This pulley drives a long steel tube that tilts a robot's wrist. The tube is fixed at its far end, and the aluminium forearm round it grows more with heat. The drive must allow that.

Measured rearward from the front face of the pulley's own bearing:

- Bearing: 30 × 47 × 9, from 0 to 9 mm, held in the pulley ahead. Its inner ring, 35.4 mm across, turns with this part.
- The pulley ahead turns independently and ends at 9 mm.
- Tube: 20 mm, ends at 30 mm, with a 3 × 3 × 12 key centred at 17 mm. An 18 mm bush flange stands 2 mm beyond its end.
- A coupling 40 mm across starts at 36 mm.
- Own belt: HTD 5M, 9 mm wide, from 14 to 23 mm, 1:1 from 40 teeth.
- Peak 1.5 N m at 2,400 rpm.

One per robot, 300 robots a year.

Heat growth decides this part: the pulley stays with its bearing while the tube slides through it. The bore is 20.02 mm and the keyway runs its full length. Steel C45 suits a sliding key and the thin bearing seat, where the keyway leaves 3.6 mm of wall. The pulley is turned, then grooved and broached.

The front journal is 30.01 mm, a light press in the bearing's inner ring. A 35 mm collar behind it touches that ring only.

The 68 mm flange, from 11 to 13 mm, stays 2 mm clear of the pulley ahead, and its rear face guides this pulley's belt. The 40 grooves follow, 11 mm wide for a 9 mm belt.

A plain 30 mm hub carries the bore on to 35 mm. It covers the tube's end and the bush flange, and stays 1 mm clear of the coupling.

CAD program (CadQuery, mm):

```python
"""A5 pulley."""

import math
import cadquery as cq


def tip_d(pitch, teeth):
    """Outside diameter of an HTD pulley (ISO 13050)."""
    return round(pitch * teeth / math.pi - 1.14, 2)


SLIDE = 0.02
GROOVE, GROOVE_FLARE = (2.2, 1.6, 0.5), 7  # HTD 5M (ISO 13050): depth, root radius, tip radius; angle of the flanks
PITCH, TEETH = 5, 40
Z0, Z1, LENGTH = 13, 24, 35
EDGE = 0.5
KEY_SHAFT, KEY_WIDE, KEY_HIGH, KEY_SUNK = 20, 3, 3, 1.8

tip = tip_d(PITCH, TEETH) / 2
bore = (KEY_SHAFT + SLIDE) / 2
keyway_top = round(KEY_SHAFT / 2 + KEY_HIGH - KEY_SUNK + 0.2, 1)


def groove_flank():
    """The groove on +x: where its root arc ends, its tip arc begins, the middle of that arc, and where it meets the tip circle."""
    deep, root, edge = GROOVE
    flare = math.radians(GROOVE_FLARE)
    along = cq.Vector(math.cos(flare), math.sin(flare))
    across = cq.Vector(-math.sin(flare), math.cos(flare))
    centre = cq.Vector(tip - deep + root, 0)
    beside = centre + across * (root + edge)
    corner = beside + along * (math.sqrt((tip - edge) ** 2 - beside.dot(across) ** 2) - beside.dot(along))
    middle = corner + (corner.normalized() - across).normalized() * edge
    return centre + across * root, corner - across * edge, middle, corner.normalized() * tip


# half section (radius, z), every standing edge chamfered
wheel = (
    cq.Workplane("XZ")
    .polyline([
        (30.01 / 2 - EDGE, 0), (30.01 / 2, EDGE), (30.01 / 2, 9),
        (35 / 2 - EDGE, 9), (35 / 2, 9 + EDGE), (35 / 2, 11),
        (68 / 2 - EDGE, 11), (68 / 2, 11 + EDGE), (68 / 2, Z0 - EDGE), (68 / 2 - EDGE, Z0),
        (tip, Z0), (tip, Z1 - EDGE), (tip - EDGE, Z1),
        (30 / 2, Z1), (30 / 2, LENGTH - EDGE), (30 / 2 - EDGE, LENGTH),
        (bore + EDGE, LENGTH), (bore, LENGTH - EDGE), (bore, EDGE), (bore + EDGE, 0),
    ])
    .close()
    .revolve(360, (0, 0, 0), (0, 1, 0))
)

foot, neck, middle, crest = groove_flank()
groove = (
    cq.Workplane("XY", origin=(0, 0, Z0))
    .moveTo(foot.x, -foot.y)
    .threePointArc((tip - GROOVE[0], 0), (foot.x, foot.y))
    .lineTo(neck.x, neck.y)
    .threePointArc((middle.x, middle.y), (crest.x, crest.y))
    .lineTo(crest.x + 1, crest.y)
    .lineTo(crest.x + 1, -crest.y)
    .lineTo(crest.x, -crest.y)
    .threePointArc((middle.x, -middle.y), (neck.x, -neck.y))
    .close()
    .extrude(Z1 - Z0)
)
grooves = (
    cq.Workplane("XY")
    .polarArray(0, 0, 360, TEETH)
    .eachpoint(lambda loc: groove.val().moved(loc), True)
)

keyway = cq.Workplane("XY").box(keyway_top, KEY_WIDE, LENGTH, centered=(False, True, False))

result = wheel.cut(grooves).cut(keyway)
```
